- Encloses the holding brake of a servo motor and carries its encoder.
- Datum: joint with the rear shield z = 0, rearward positive; x, y and angles seen from the rear, y up.
- Rear shield: spigot 87.3 across and 6 long with O-ring, M4 threads at (±26, ±44.2), dowel 3 mm at (20, 46), 5 long.
- Brake: 78 across, ends at z = 23; three screw heads on a 68 circle at 30°, 150° and 270° reach z = 27.
- A 14 mm shaft tip turns through the rear wall.
- Motor's mounting screws: M8 with 16 mm washers, on the diagonals at radius 57.5, reached from the rear past this part's corners.
- Encoder board: 54 across, front at z = 38, M3 screws at radius 22, at 30°, 150° and 270°.
- Encoder cover: sits at z = 33, inside 62 across, M3 screws at radius 39 on the diagonals. Its gasket, 68 across and up to y = 42, seals on the rear face.
- Receptacle on top at z = 16: flange 30.2 square, M3 holes on a 23 square, barrel 19, O-ring 21 by 1.5. Its plug inside, at z = 8.8 and up to y = 44.5, is fitted through the opening, with looped leads.
- Receptacle, 17.5 high, must end within 100 of the axis.
- IP65; 8,000 a year.

This is a deep cup with a sideways port, bosses inside and posts outside. At 8,000 a year that justifies an A380 die casting; only the port, seats and holes are machined.

The cup is cast 86.6 mm across at the mouth, which leaves the brake about 4 mm a side, and a wall a little over 3 mm. Its first 7 mm are bored to 87.4 mm for the rear shield's spigot and O-ring, which thins the wall to 2.8 mm just behind the flange. The rear wall is 4 mm thick. Bosses inside it give the encoder cover's screws blind threads, so water can't follow them. They stop at z = 24, 1 mm behind the brake.

A 33 mm wide tower lifts the receptacle's seat to y = 58. That leaves room for the lead loop, and the receptacle tops out at 75.5 mm. A 25 mm counterbore, 1.2 mm deep, holds its O-ring. Pockets at both ends thin the tower's metal.

The tip's hole is 15 mm. A 61.6 mm pilot centres the encoder cover, and three 5 mm posts set the board's distance. Two notches in the joint take a screwdriver, since the O-ring holds the cover on.

CAD program (CadQuery, mm):

```python
"""Brake cover.

z runs rearward from the motor's mounting face, so the joint with the rear shield, the brief's z = 0, is at z = 149 here.
"""

import math
import cadquery as cq

FRAME = 100
DIAGONALS = (45, 135, 225, 315)
LEAD_IN = 0.5
DRAFT, CORE_DRAFT, CAST_R = 1.5, 3, 0.8
CLEAR = {3: 3.4, 4: 4.5, 5: 5.5}
TAP_DRILL = {3: 2.5, 4: 3.3, 5: 4.2, 8: 6.8}
PITCH = {3: 0.5, 4: 0.7, 5: 0.8, 8: 1.25}
DRILL_POINT = 140
GROOVE_W = 2
GROOVE_DEPTH = 1.2
SPIGOT_L = 6
SHIELD_REAR = 149
COVER_REAR = 182
NOTCH, NOTCH_R, LOBE_R = 32.3, 8.3, 2  # corner reliefs for M8 screws on ISO 7089 washers
LOBE = (44.2, 26)
BOLT_AT = [(i * LOBE[0], j * LOBE[1]) for i in (1, -1) for j in (1, -1)]
COVER_SCREW_AT = [(y, x) for x, y in BOLT_AT]
DOWEL_AT = (20, 46)
DOWEL_HOLE = 3.3


def polar(radius, angle):
    return radius * math.cos(math.radians(angle)), radius * math.sin(math.radians(angle))


def square(side):
    return [(i * side / 2, j * side / 2) for i in (1, -1) for j in (1, -1)]


POCKET_DRAFT = 5
COVER_REGISTER = 87.4
FIN_PITCH = 7
FIN_GAP = 3
FIN_GAPS = 6
BRAKE_D = 78
COVER_FLANGE_T, COVER_D, COVER_ROOM_D, COVER_WALL_T, COVER_DRAFT, COVER_RIB_R = 6, 93, 86.6, 4, 1, 0.9
COVER_BORE = [(COVER_REGISTER + 1, SHIELD_REAR), (COVER_REGISTER, SHIELD_REAR + 1), (COVER_REGISTER, SHIELD_REAR + SPIGOT_L + 1)]
CAP_SCREW_R, CAP_BOSS_D, CAP_BOSS_FRONT, CAP_THREAD = 39, 9, 173, 6.2
CAP_SCREW_AT = [polar(CAP_SCREW_R, a) for a in DIAGONALS]
CAP_PILOT_D, CAP_PILOT_H, CAP_PILOT_ROOM = 61.6, 4, 56
BRAKE_TOWER_W, BRAKE_TOWER_TOP, BRAKE_PORT_Z, BRAKE_PORT_THREAD = 33, 58, 165, 5.7
TOWER_POCKET, TOWER_POCKET_Y = (27, 4, 4), 48
PRY_NOTCH = (8, 4, 1.5)  # wide, from the edge, high
ENCODER_Z = 187
POST_D = 7
POST_THREAD = 5.2
POST_AT = [polar(22, a) for a in (30, 150, 270)]
TIP_HOLE = 15
BRAKE_PORT = dict(flange=30.2, thick=3.2, holes=23, thread=22.2, height=17.5, mouth=17.5, barrel=19, cutout=20.5, pin=1.6, ring=21)


def revolved(contour):
    """The closed half section through these (diameter, z), revolved about z."""
    return cq.Workplane("XZ").polyline([(d / 2, z) for d, z in contour]).close().revolve(360, (0, 0, 0), (0, 1, 0))


def to_axis(contour):
    """The half section between a contour and the axis."""
    return [(0, contour[0][1]), *contour, (0, contour[-1][1])]


def rearward(z):
    return cq.Workplane("XY", origin=(0, 0, z))


def forward(z):
    """The plane at z that faces the front, with y still up."""
    return cq.Workplane(cq.Plane((0, 0, z), (-1, 0, 0), (0, 0, -1)))


def upward(y, z=0):
    """The level plane at height y, with its origin at z; its own y points to the front."""
    return cq.Workplane(cq.Plane((0, y, z), (1, 0, 0), (0, 1, 0)))


def drill_depth(size, thread):
    return round(thread + 2 * PITCH[size], 1)


def blind_hole(size, thread):
    """A tapped hole, down from z = 0: its full size, the core hole and the drill's point."""
    core, deep = TAP_DRILL[size], drill_depth(size, thread)
    point = core / 2 / math.tan(math.radians(DRILL_POINT / 2))
    return revolved([(0, 0), (size, 0), (size, -thread), (core, -thread), (core, -deep), (0, -deep - point)]).val()


def tap(part, plane, points, size, thread):
    """Tapped holes at these points of a plane."""
    hole = blind_hole(size, thread)
    return part.copyWorkplane(plane).pushPoints(points).cutEach(lambda loc: hole.moved(loc), True)


def rounded_rects(width, height, radius, points):
    return cq.Sketch().push(points).rect(width, height).reset().vertices().fillet(radius)


def body_outline():
    """The square body with its four corner reliefs."""
    inner = cq.selectors.BoxSelector((-NOTCH - 1, -NOTCH - 1, -1), (NOTCH + 1, NOTCH + 1, 1))
    return (
        cq.Sketch()
        .rect(FRAME, FRAME)
        .push(square(2 * NOTCH + FRAME / 2))
        .rect(FRAME / 2, FRAME / 2, mode="s")
        .reset()
        .vertices(inner)
        .fillet(NOTCH_R)
        .reset()
        .vertices(">X or <X or >Y or <Y")
        .fillet(LOBE_R)
    )


def ring_seat_d(size):
    return size["ring"] + 2 * GROOVE_W


def tower_pocket():
    """The brake's tower is cored out from both ends."""
    return rounded_rects(*TOWER_POCKET[:2], 1.5, [(0, TOWER_POCKET_Y)])


def pry_notches():
    """Two places in the brake cover's joint for a screwdriver's blade."""
    return rounded_rects(2 * PRY_NOTCH[1], PRY_NOTCH[0], 1.5, [(FRAME / 2, 0), (-FRAME / 2, 0)])


def brake_cover_casting():
    cup_front, floor = SHIELD_REAR + COVER_FLANGE_T, COVER_REAR - COVER_WALL_T
    cover = rearward(SHIELD_REAR).placeSketch(body_outline()).extrude(COVER_FLANGE_T, taper=DRAFT)
    # the cup, with ribs in line with the housing's fins, and a tower for the brake's receptacle
    cover = cover.union(rearward(cup_front).circle(COVER_D / 2).extrude(COVER_REAR - cup_front, taper=COVER_DRAFT))
    rib_at = [(0, (i - (FIN_GAPS - 2) / 2) * FIN_PITCH) for i in range(FIN_GAPS - 1)]
    ribs = (
        rearward(cup_front)
        .placeSketch(rounded_rects(FRAME - 1, FIN_PITCH - FIN_GAP, COVER_RIB_R, rib_at))
        .extrude(COVER_REAR - cup_front, taper=COVER_DRAFT)
    )
    for angle in (0, 90):
        cover = cover.union(ribs.rotate((0, 0, 0), (0, 0, 1), angle))
    tower = rounded_rects(BRAKE_TOWER_W, BRAKE_TOWER_TOP + 1, CAST_R, [(0, (BRAKE_TOWER_TOP + 1) / 2)])
    cover = cover.union(rearward(SHIELD_REAR).placeSketch(tower).extrude(COVER_REAR - SHIELD_REAR, taper=COVER_DRAFT))
    for end in (rearward(SHIELD_REAR), forward(COVER_REAR)):
        cover = cover.cut(end.placeSketch(tower_pocket()).extrude(TOWER_POCKET[2], taper=POCKET_DRAFT))
    cover = cover.cut(rearward(SHIELD_REAR).placeSketch(pry_notches()).extrude(PRY_NOTCH[2]))
    cover = cover.cut(rearward(SHIELD_REAR).circle(COVER_ROOM_D / 2).extrude(floor - SHIELD_REAR, taper=DRAFT))
    # the floors of the room and of the tower's rear pocket are level
    cover = cover.edges().filter(lambda e: abs(e.Center().z - floor) < 0.01).fillet(1.5)
    cover = cover.union(
        forward(floor).pushPoints(CAP_SCREW_AT).circle(CAP_BOSS_D / 2).extrude(floor - CAP_BOSS_FRONT, taper=CORE_DRAFT)
    )
    # pilot for the encoder cover, posts for the encoder board
    pilot_end = COVER_REAR + CAP_PILOT_H
    cover = cover.union(revolved([(CAP_PILOT_ROOM, COVER_REAR), (CAP_PILOT_D, COVER_REAR), (CAP_PILOT_D, pilot_end - LEAD_IN),
                                  (CAP_PILOT_D - 2 * LEAD_IN, pilot_end), (CAP_PILOT_ROOM + 2 * LEAD_IN, pilot_end)]))
    return cover.union(
        rearward(COVER_REAR).pushPoints(POST_AT).circle(POST_D / 2).extrude(ENCODER_Z - COVER_REAR, taper=CORE_DRAFT)
    )


cover = brake_cover_casting().cut(revolved(to_axis(COVER_BORE)))
cover = (
    cover.copyWorkplane(rearward(ENCODER_Z))
    .pushPoints([(0, 0)])
    .hole(TIP_HOLE)
    .pushPoints(COVER_SCREW_AT)
    .hole(CLEAR[4])
    .pushPoints([DOWEL_AT])
    .hole(DOWEL_HOLE)
)
cover = tap(cover, rearward(COVER_REAR), CAP_SCREW_AT, 3, CAP_THREAD)
cover = tap(cover, rearward(ENCODER_Z), POST_AT, 3, POST_THREAD)
# the seat of the brake's receptacle: its opening, its O-ring's counterbore and four tapped holes
cover = cover.cut(upward(BRAKE_TOWER_TOP, BRAKE_PORT_Z).rect(2 * FRAME, 2 * FRAME).extrude(FRAME))
port = upward(BRAKE_TOWER_TOP, BRAKE_PORT_Z)
cover = (
    cover.copyWorkplane(port)
    .pushPoints([(0, 0)])
    .cboreHole(BRAKE_PORT["cutout"], ring_seat_d(BRAKE_PORT), GROOVE_DEPTH, BRAKE_TOWER_TOP - BRAKE_D / 2)
)
cover = tap(cover, port, square(BRAKE_PORT["holes"]), 3, BRAKE_PORT_THREAD)

result = cover
```
